- Dry housing for an underwater vehicle's drive electronics: salt water at 1.0 MPa, proof 1.5 MPa.
- Datum: centre of the open face; x starboard, y up, d forward, mm.
- Lid: M4 at (0, ±72.3), (±48, ±72.3), (±103.3, 14), (±93.8, ±62.8). Its rim, 184.7 x 122.7, corners 21.35, enters 4.
- Frame: M5 on faces x ±111, y -10.5, d 20 and 42.
- Camera-bay posts: M4 on faces y ±67, x ±35, d 101.
- M10 x 1 fittings, top and bottom: x ±60, d 24 and 74. Top: x ±20, d 24; x ±15, d 70. Bottom: x 0, d 24. Port: y 27, d 30 and 68.
- Board tray: M3 at (±62, ±32), held 6.8 off the front wall. It presses eight hot controllers, 6 thick, on a 1 mm pad.
- Contents need 89 depth.
- 40 a year.

The controllers must lose their heat through the front wall, so the hull is 6061-T6, milled from solid and hard-anodised. The room is 185 x 123 x 91 mm. Side walls of 5.5 mm see 0.5 x 1.5 x 91²/5.5² = 205 MPa at proof, and the 7 mm end 0.45 x 1.5 x 123²/7² = 208 MPa, both under a yield of about 240. The ports raise this locally, so a pressure test decides.

A flange 10 mm wide and 7 mm thick takes the lid's screws outside the O-ring, so their threads can run right through. The groove is 1.95 mm deep for 2.5 mm cord, a 22% squeeze. Frame threads sit in side bosses and the bay's threads in lugs beyond the end wall, so neither pierces the dry room. Posts 6.8 mm high squeeze the 7 mm stack of pad and controller by 0.2 mm.

The model, in CadQuery:

```python
"""Hull. Tub for the electronics; the water cools its front wall. Here z runs aft from the open face, so d is -z."""

import cadquery as cq

BAR_Z = -13.5
BOSS_X = 111
MOUNT_PITCH = 22
HULL_MOUNT_Y = -19
HULL_POST_X = 35
HULL_POST_Y = 51
HULL_Y, HULL_Z, HULL_W, HULL_H, HULL_R, HULL_L = -50, -3, 196, 134, 27, 98
HULL_WALL = 5.5
HULL_END = 7
FLANGE_W = 10
FLANGE_T = 7
POST_LUG = (16, 7)
COVER_SCREWS = [(x, s * 72.3) for x in (-48, 0, 48) for s in (1, -1)] + [(s * 103.3, 14) for s in (1, -1)] + [(a * 93.8, b * 62.8) for a in (1, -1) for b in (1, -1)]
BOARD_POSTS, POST_H = [(a * 62, b * 32) for a in (1, -1) for b in (1, -1)], 6.8
LEAD_SOCKET_X, LEAD_SOCKET_Y = 60, {1: 24, -1: -26}
TOP_SOCKETS = [(-20, -26), (20, -26), (15, 20), (-15, 20)]  # tether, service link, pilot camera, main camera
STEM_D = 10
SWITCH_AT = (-20, 24)
VENT_AT = (18, 24)
DEPTH_AT = (0, -26)
GROOVE_W = 3.3
GROOVE_DEEP = 1.95
FLOOR_R = 4
PITCH = {2.5: 0.45, 3: 0.5, 4: 0.7, 5: 0.8, 6: 1, 8: 1.25, 10: 1}


def facing(point, normal):
    """A place on a face, with z out of it."""
    return cq.Plane(origin=point, normal=normal)


def hole(body, places, d, depth):
    for place in places:
        body = body.cut(cq.Workplane(place).circle(d / 2).extrude(-depth))
    return body


def tapped(body, places, d, reach):
    """A blind thread for a screw that goes in so far: the tap runs past its tip, and the drill past the tap."""
    body = hole(body, places, d, reach + 1.8 * PITCH[d])
    return hole(body, places, round(d - PITCH[d], 1), reach + 3.5 * PITCH[d])


def both_sides(half):
    return half + [(-x, y) for x, y in reversed(half)]


def rounded(size, deep):
    """A block with a rounded rectangle (width, height, radius) for its section, down from the open face."""
    width, height, radius = size
    return cq.Workplane("XY").rect(width, height).extrude(-deep).edges("|Z").fillet(radius)


def band(size, width, deep):
    """The strip along a rounded rectangle (width, height, radius), for an O-ring's groove."""
    outer = rounded((size[0] + width, size[1] + width, size[2] + width / 2), deep)
    inner = rounded((size[0] - width, size[1] - width, size[2] - width / 2), deep)
    return outer.cut(inner)


HULL_ROOM = (HULL_W - 2 * HULL_WALL, HULL_H - 2 * HULL_WALL, HULL_R - HULL_WALL)
HULL_FLANGE = (HULL_W + 2 * FLANGE_W, HULL_H + 2 * FLANGE_W, HULL_R + FLANGE_W)
HULL_SEAL = (HULL_W - 4, HULL_H - 4, HULL_R - 2)
HULL_FLOOR = HULL_END - HULL_L


def in_wall(x, y, side):
    """A place on the hull's top or bottom."""
    return facing((x, side * HULL_H / 2, HULL_Y - y), (0, side, 0))


THRUSTER_PORTS = [in_wall(sx * LEAD_SOCKET_X, LEAD_SOCKET_Y[sy], sz) for sz in (1, -1) for sy in (1, -1) for sx in (1, -1)]
SIGNAL_PORTS = [in_wall(x, y, 1) for x, y in TOP_SOCKETS]
SWITCH_PORT, VENT_PORT = (facing((-HULL_W / 2, z - HULL_Z, HULL_Y - y), (-1, 0, 0)) for y, z in (SWITCH_AT, VENT_AT))
DEPTH_PORT = in_wall(*DEPTH_AT, -1)
HULL_PORTS = [*THRUSTER_PORTS, *SIGNAL_PORTS, SWITCH_PORT, VENT_PORT, DEPTH_PORT]

hull = rounded((HULL_W, HULL_H, HULL_R), HULL_L)
for size, deep in (((HULL_W, HULL_H, HULL_R), HULL_MOUNT_Y - HULL_Y + 19), (HULL_FLANGE, FLANGE_T)):  # the side bosses run on through the flange
    bosses = (
        cq.Workplane("XY", origin=(0, BAR_Z - HULL_Z, 0))
        .polyline(both_sides([(size[0] / 2 - 2, 21), (BOSS_X, 8), (BOSS_X, -8), (size[0] / 2 - 2, -21)]))
        .close()
        .extrude(-deep)
    )
    # the hollow corners, where the bosses leave the straight sides
    hull = hull.union(
        rounded(size, deep)
        .union(bosses)
        .edges("|Z")
        .filter(lambda e: abs(e.Center().y) < 35 and abs(e.Center().x) < BOSS_X - 1)
        .fillet(10.5)
    )

# lugs keep the bay's screws out of the wall
lugs = (
    cq.Workplane("XY", origin=(0, 0, -HULL_L))
    .rarray(2 * HULL_POST_X, HULL_H - POST_LUG[0], 2, 2)
    .rect(POST_LUG[0], POST_LUG[0])
    .extrude(-POST_LUG[1])
    .edges("|Z")
    .fillet(2)
)
hull = hull.union(lugs)

room = rounded(HULL_ROOM, -HULL_FLOOR).faces("<Z").edges().fillet(FLOOR_R)
hull = hull.cut(room).cut(band(HULL_SEAL, GROOVE_W, GROOVE_DEEP))

posts = cq.Workplane("XY", origin=(0, 0, HULL_FLOOR)).pushPoints(BOARD_POSTS).circle(5).extrude(POST_H)
hull = hull.union(posts)
hull = tapped(hull, [facing((x, y, HULL_FLOOR + POST_H), (0, 0, 1)) for x, y in BOARD_POSTS], 3, 6)

hull = hole(hull, [facing((x, y, 0), (0, 0, 1)) for x, y in COVER_SCREWS], 4, FLANGE_T)
hull = hole(hull, HULL_PORTS, STEM_D, HULL_WALL + 1)
hull = tapped(hull, [facing((s * BOSS_X, BAR_Z - HULL_Z, HULL_Y - HULL_MOUNT_Y + k * MOUNT_PITCH / 2), (s, 0, 0)) for s in (1, -1) for k in (1, -1)], 5, 8)
hull = tapped(hull, [facing((a * HULL_POST_X, b * HULL_H / 2, HULL_Y - HULL_POST_Y), (0, b, 0)) for a in (1, -1) for b in (1, -1)], 4, 10)

result = hull
```
